- Closes the left flank of a treadmill's base, and hides the gap in which the cushioned deck moves.
- Datum: the rear end of the frame rail, on its outer face, at its top edge. The rail is 88.9 mm high.
- The rail has four 6 mm holes, 25.6 mm below the datum, at 345, 715, 1,085 and 1,455 mm. They can be reached from inside the machine.
- A foot rail moves with the deck above. Its skirt hangs 26.6 to 29.6 mm outboard, with its lower edge at +69.5 mm; its top plate's underside is at about +77 mm. It may sink 10 mm.
- A rear cover overlaps the rear end. Its curved front edge lies about 130 mm ahead at the datum's height, and 211 mm ahead at its foremost point, 115.6 mm below. It is screwed on at 187 mm, 101.6 mm below the datum.
- A front cover is screwed on at 1,557 mm, 34.6 mm below; its edge begins 1,690 mm ahead at the top. An upright stands from 1,780 mm.
- Knocks from shoes and cleaners only.
- 3,000 a year.

A long piece with one constant section is a natural extrusion: 6063-T6, sawn to 1,620 mm, drilled and powder coated. Its ends lie under the two covers.

The lower part is a closed box against the rail, stiff enough for knocks. From it a single 3 mm wall rises to 66 mm above the rail, leaning inward by 10 mm. Its lip ends 24.6 mm outboard, so the foot rail's skirt passes outside it with 2 mm to spare, and still clears the wall by 1 mm when it has sunk 10 mm. The deck can sink about 11 mm before the foot rail's top plate touches the lip.

Walls are 3 mm, but thicker where screws bite. A 6 mm land takes the four 5.5 mm tapping screws that come through the rail from inside, so none shows. Lands of 4.5 mm take the covers' screws: a 3.4 mm pilot hole at the rear and an M4 thread at the front.

The part in CadQuery (millimetres):

```python
"""Left side beam.

x runs forward, y to the left from the treadmill's middle, and z up from the floor.
The brief's datum lies at (85, 390.4, 207.6).
"""

import cadquery as cq

PILOT = 3.4
RAIL = (50.8, 88.9, 4, 8)
RAIL_Y = 365
RAIL_OUT = RAIL_Y + RAIL[0] / 2
FLANK = [(411, 92), (425, 143), (425, 205), (415, 274)]
BEAM_X, BEAM_SCREW_X, BEAM_SCREW_Z, BEAM_WALL = (195, 1815), (430, 800, 1170, 1540), 182, 3
CAP_SCREW = (272, 106)
COVER_SCREW = (1642, 173)


def outline(corners):
    """The wire through corners (x, y) or (x, y, radius)."""
    points = [cq.Vector(*c[:2]) for c in corners]
    face = cq.Face.makeFromWires(cq.Wire.makePolygon(points, close=True))
    for p, corner in zip(points, corners):
        if corner[2:]:
            vertex = min(face.Vertices(), key=lambda v: (v.Center() - p).Length)
            face = face.fillet2D(corner[2], [vertex])
    return face.outerWire()


BEAM_SECTION = [(RAIL_OUT, FLANK[0][1], 1), *[(*p, 3) for p in FLANK], (408, 274, 1), (408, 271, 1), (412.4, 271, 1), (422, 204.8), (422, 200, 2), (RAIL_OUT, 200, 1)]
BEAM_IN, BEAM_LAND, FLANK_LAND = RAIL_OUT + BEAM_WALL, 6, 4.5  # the walls are thicker where screws bite
BEAM_VOID = [(BEAM_IN, 95, 1), (407, 95, 1), (412.2, 113.5), (414.5, 116), (422, 143.4), (422, 166), (420.5, 168), (420.5, 178), (422, 180), (422, 197, 1),
             (BEAM_IN, 197, 1), (BEAM_IN, 190), (RAIL_OUT + BEAM_LAND, 188), (RAIL_OUT + BEAM_LAND, 176), (BEAM_IN, 174)]
FACET = (cq.Vector(0, *FLANK[1]) - cq.Vector(0, *FLANK[0])).normalized()
FACET_OUT = FACET.cross(cq.Vector(1, 0, 0))
CAP_PILOT = cq.Vector(CAP_SCREW[0], *FLANK[0]) + FACET * ((CAP_SCREW[1] - FLANK[0][1]) / FACET.z)

# each drill starts 0.5 outside the wall
rail_holes = (
    cq.Workplane("XZ", origin=(0, RAIL_OUT - 0.5, 0))
    .pushPoints([(x, BEAM_SCREW_Z) for x in BEAM_SCREW_X])
    .circle(4.8 / 2)
    .extrude(-(BEAM_LAND + 0.5))
)
cap_hole = (
    cq.Workplane(cq.Plane(origin=CAP_PILOT + FACET_OUT * 0.5, xDir=(1, 0, 0), normal=FACET_OUT * -1))
    .circle(PILOT / 2)
    .extrude(FLANK_LAND + 1 + 0.5)
)
cover_hole = (
    cq.Workplane("XZ", origin=(0, FLANK[1][0] + 0.5, 0))
    .moveTo(*COVER_SCREW)
    .circle(4 / 2)
    .extrude(FLANK_LAND + 0.5)
)

section = cq.Sketch().face(outline(BEAM_SECTION)).face(outline(BEAM_VOID), mode="s")
beam = (
    cq.Workplane("YZ", origin=(BEAM_X[0], 0, 0))
    .placeSketch(section)
    .extrude(BEAM_X[1] - BEAM_X[0])
    .cut(rail_holes)
    .cut(cap_hole)
    .cut(cover_hole)
)

result = beam
```
